The sample deck of our analyzer rides on a vertical slide, and this part connects them. Datum: the centre of the slide block's front face, with the block at the top of its stroke.

- Slide block: four M3 screws at ±12.5 mm across and ±10 mm in height.
- Deck: its underside is 109 mm up. It rests on two ribs, 12 mm wide, centred 22 mm to each side, with M4 threads in them 28 and 75 mm forward of the face.
- Lift motor: fixed, from 8.9 mm behind the face, its top 73 mm up.
- Floor: 83 mm down. The block drops 45 mm in use.

Deck and labware weigh about 1.2 kg, centred almost above the face. Two springs of 0.39 N/mm, squeezed by 20 mm, press the labware down with 16 N in all, up to 80 mm in front of the face or 77 mm behind, and always 47 mm to the left or right of its middle. The deck should yield by no more than 0.2 mm. Buffer may drip on it. Build rate: 400 a year.

An upright face must carry a level one 109 mm higher, so the bracket is a single bend in 4.76 mm steel plate, 68 mm wide. The level leg points forward. Pointing backward, its underside would sink to 109 - 4.8 - 45 = 59 mm and hit the motor, whose top is at 73 mm.

The level leg is 85 mm long, which takes it 10 mm past the front deck screws. The 68 mm width covers both ribs. The upright ends 17 mm below the block's centre, 21 mm above the floor when the deck is down.

Sixteen newtons at 80 mm give 16 × 80 / (68 × 4.76² / 6) = 5 MPa, so stiffness sets the thickness. The free part of the upright bends most: 16 × 78² × 97 / (210,000 × 611) = 0.07 mm at the load. The level leg adds about 0.02 mm, and its twist under the load 47 mm to one side 16 × 47² × 28 / (80,000 × 2,340) = 0.005 mm.

Its holes are drilled in a jig after bending, so their places do not depend on the bend. Zinc plating protects it from drips.

The model, in OpenSCAD:

```openscad
// Deck bracket. The brief's datum lies at [172, 120, 155]; forward is -y and up is +z.

$fn = 96;

PLATE = 4.76;  // stock thickness
DECK_X = 172;
DECK_Z = 264;
CARRIAGE = 42;
BLOCK_TOP = 58;
HOME = 2;
RIDE = HOME + CARRIAGE / 2;
LIFT_Y = 178;
STEM_Y = LIFT_Y - BLOCK_TOP - PLATE;
RIDER_Z = 178 - RIDE;

WIDTH = 68;
FRONT_Y = 35;
BOTTOM_Z = 138;
BEND = PLATE;  // inside radius
eps = 0.01;

function arc(centre, r, from, to, steps = 24) =
    [for (i = [0 : steps])
        let (a = from + (to - from) * i / steps)
        centre + r * [cos(a), sin(a)]];

// Bent sheet, drawn as (y, z)
module profile() {
    centre = [STEM_Y - BEND, DECK_Z - PLATE - BEND];
    polygon(concat(
        [[STEM_Y + PLATE, BOTTOM_Z]],
        arc(centre, BEND + PLATE, 0, 90),
        [[FRONT_Y, DECK_Z], [FRONT_Y, DECK_Z - PLATE]],
        arc(centre, BEND, 90, 0),
        [[STEM_Y, BOTTOM_Z]]
    ));
}

difference() {
    translate([DECK_X - WIDTH / 2, 0, 0])
        rotate([90, 0, 90])
            linear_extrude(WIDTH)
                profile();

    // Holes for the slide block's screws
    for (x = [-12.5, 12.5], z = [-10, 10])
        translate([DECK_X + x, STEM_Y - eps, RIDER_Z + z])
            rotate([-90, 0, 0])
                cylinder(d = 3.4, h = 6);

    // deck
    for (x = [-22, 22], y = [45, 92])
        translate([DECK_X + x, y, DECK_Z - PLATE - eps])
            cylinder(d = 4.5, h = 6);
}
```
